- Closes the roof opening over a drone's rescue parachute. The parachute must throw it clear; the crew also lifts it by hand.
- Datum: aircraft centre, y to the tail, z above ground, mm.
- Opening: y -131 (rounded front) to 66; 56 wide at y -122, 124 at y 26, 120 at the rear.
- Roof crown: z 457 at y -115, 472 at -70, 481 at 20, 476 at 65; nearly level across the opening.
- A ledge round the opening carries very soft foam, 4 thick, its top 0.6 above the roof surface; it seals at 30% squeeze.
- The ledge holds three disc magnets, 10 across, facing up at (0, -116, 451) and (±43, 50, 472).
- Parachute can: top at z 475 from y -40 to 53, sloping to 468 at y -66. Seen from above it is an oval, with ends of radius 45 about (0, -21) and 50 about (0, 3).
- A 1.5 mm lanyard is tied on near (27, 53).
- Rain and sun; 100 a year.

The hatch has to seal against rain, yet leave at once when the parachute fires. It therefore has no hinge or latch: three magnets, opposite those in the ledge, hold it.

It is sintered in PA12 and painted. The process gives the domed skin, the grip, the magnet bosses and the lanyard's eye in one piece, with no mould to pay for at 100 a year. The skin is 2.1 mm thick and weighs about 40 g, so the parachute has little to throw.

The skin stands 1.5 mm proud of the roof and reaches 0.6 mm below its surface. This presses the foam from 4 to 2.8 mm, and keeps the skin above the can. A gap of 1.5 mm all round stops the edge from jamming.

Each 13.2 mm boss has a pocket 10.2 mm wide and 3 mm deep for a 10 x 3 magnet. The magnets meet face to face and so set the height. The lanyard passes through a 3 mm hole in a small lug.

The crew lifts the hatch by a grip on top of the skin over the front magnet: a rounded ridge 30 mm long across the hatch, 5 mm thick and 10 mm high. A plain skin would give them nothing to hold: its edge stands only 1.5 mm proud, no finger goes into a gap of 1.5 mm, and a neodymium magnet of this size holds the front with about 15 N. With a friction of 0.3 between fingers and paint, a pinch of 30 N on the ridge lifts 2 x 0.3 x 30 = 18 N. Once the front is up, the hatch tips off its rear magnets. The ridge adds 1.4 g.

The model, in CadQuery:

```python
"""Hatch."""

import math
import cadquery as cq

SKIRT = 325
FLANK_DRAFT = 3
DOME = [(-250, 104, 381, 8), (-205, 106, 409, 6.5), (-160, 112, 435, 5.2), (-115, 122, 457, 4.7), (-70, 130, 472, 4.6), (-25, 133, 480, 4.7),
        (20, 133, 481, 4.7), (65, 131, 476, 4.7), (110, 124, 464, 4.7), (155, 114, 445, 5.2), (200, 107, 419, 6), (245, 104, 386, 7)]
SHOULDER_TOP = 403
HATCH_NOSE, HATCH = -131, [(28, -122), (35, -96), (45, -60), (58, -16), (62, 26), (60, 66)]
HATCH_GAP, HATCH_PROUD = 1.5, 1.5
HATCH_DEPTH = 0.6
MAGNETS, MAGNET_D, MAGNET_T = [(0, -116, 451), (-43, 50, 472), (43, 50, 472)], 10, 3
LANYARD_EYE = (27, 53, 468)  # beside the parachute's can
GRIP, GRIP_ROUND, GRIP_AT = (30, 5, 10), 2, (0, -116, 458.2)  # on top of the skin, over the front magnet
UP = (True, True, False)


def dome(inset):
    sections = []
    for k, (y, half, top, power) in enumerate(DOME):
        before, after = DOME[max(k - 1, 0)], DOME[min(k + 1, len(DOME) - 1)]
        wide, high = (size - inset * math.hypot(1, (after[i] - before[i]) / (after[0] - before[0])) for i, size in ((1, half), (2, top - SKIRT)))
        ways = [(math.cos(math.pi * i / 20), math.sin(math.pi * i / 20)) for i in range(21)]
        full = [(c * (r := (abs(c) ** power + abs(s) ** power) ** (-1 / power)), SKIRT + high * s * r) for c, s in ways]
        rim = [(c * (wide + (SHOULDER_TOP - z) * math.tan(math.radians(FLANK_DRAFT))), z) for c, z in full]
        sections.append(cq.Workplane("XZ", origin=(0, y, 0)).spline(rim, parameters=list(range(21))).close().val())
    return cq.Workplane(obj=cq.Solid.makeLoft(sections))


def bisect(before, low, high):
    """Where between low and high the condition stops being true."""
    for _ in range(50):
        middle = (low + high) / 2
        if before(middle):
            low = middle
        else:
            high = middle
    return (low + high) / 2


def hatch_prism(inset):
    flank = [(x - inset, y + inset * {0: 0.75, len(HATCH) - 1: -1}.get(k, 0)) for k, (x, y) in enumerate(HATCH)]
    right = cq.Edge.makeSpline([cq.Vector(x, y, 425) for x, y in flank])
    corner = 16 - inset
    nose, back = HATCH_NOSE + inset, flank[-1][1]
    rise = flank[0][1] - nose
    nose_radius = (flank[0][0] ** 2 + rise**2) / (2 * rise)
    nose_center = cq.Vector(0, nose + nose_radius, 425)

    def corner_center(d):
        along = right.tangentAt(d)
        return right.positionAt(d) + cq.Vector(-along.y, along.x, 0) * corner

    def corner_arc(start, center, end):
        middle = center + ((start - center) + (end - center)).normalized() * corner
        return cq.Edge.makeThreePointArc(start, middle, end)

    # the corners' arcs touch the flank here
    front_at = bisect(lambda d: (corner_center(d) - nose_center).Length > nose_radius - corner, 0, 0.2)
    back_at = bisect(lambda d: corner_center(d).y < back - corner, 0.8, 1)
    side = right.trim(right.paramAt(front_at), right.paramAt(back_at))

    front_center, back_center = corner_center(front_at), corner_center(back_at)
    nose_end = nose_center + (front_center - nose_center).normalized() * nose_radius
    back_end = cq.Vector(back_center.x, back, 425)
    half = [
        corner_arc(nose_end, front_center, side.startPoint()),
        side,
        corner_arc(side.endPoint(), back_center, back_end),
    ]
    outline = cq.Wire.assembleEdges(
        [cq.Edge.makeThreePointArc(cq.Vector(-nose_end.x, nose_end.y, 425), cq.Vector(0, nose, 425), nose_end)]
        + half
        + [cq.Edge.makeLine(back_end, cq.Vector(-back_end.x, back, 425))]
        + [edge.mirror("YZ") for edge in reversed(half)]
    )
    return cq.Workplane("XY").newObject([outline]).toPending().extrude(80)


def dome_layer(outer, inner, within):
    """What lies between two depths under the dome, inside a body."""
    return within.intersect(dome(outer)).cut(dome(inner))


skin = dome(0)

# eye for the lanyard
eye = (
    cq.Workplane("XY", origin=LANYARD_EYE)
    .box(3, 8, 20, centered=UP)
    .cut(cq.Workplane("YZ", origin=LANYARD_EYE).center(0, 3.5).circle(1.5).extrude(2, both=True))
)
fittings = (
    cq.Workplane("XY")
    .pushPoints(MAGNETS)
    .cylinder(20, MAGNET_D / 2 + 1.6, centered=UP)
    .union(eye)
    .intersect(skin)
)

# ridge for finger and thumb
grip = (
    cq.Workplane("XY", origin=GRIP_AT)
    .box(GRIP[0], GRIP[1], 2 * GRIP[2])
    .edges()
    .fillet(GRIP_ROUND)
    .cut(skin)  # its foot ends within the skin
)

magnets = cq.Workplane("XY").pushPoints(MAGNETS).cylinder(MAGNET_T, MAGNET_D / 2 + 0.1, centered=UP)

hatch = (
    dome_layer(-HATCH_PROUD, HATCH_DEPTH, hatch_prism(HATCH_GAP))
    .union(fittings)
    .union(grip)
    .cut(magnets)
)

result = hatch
```
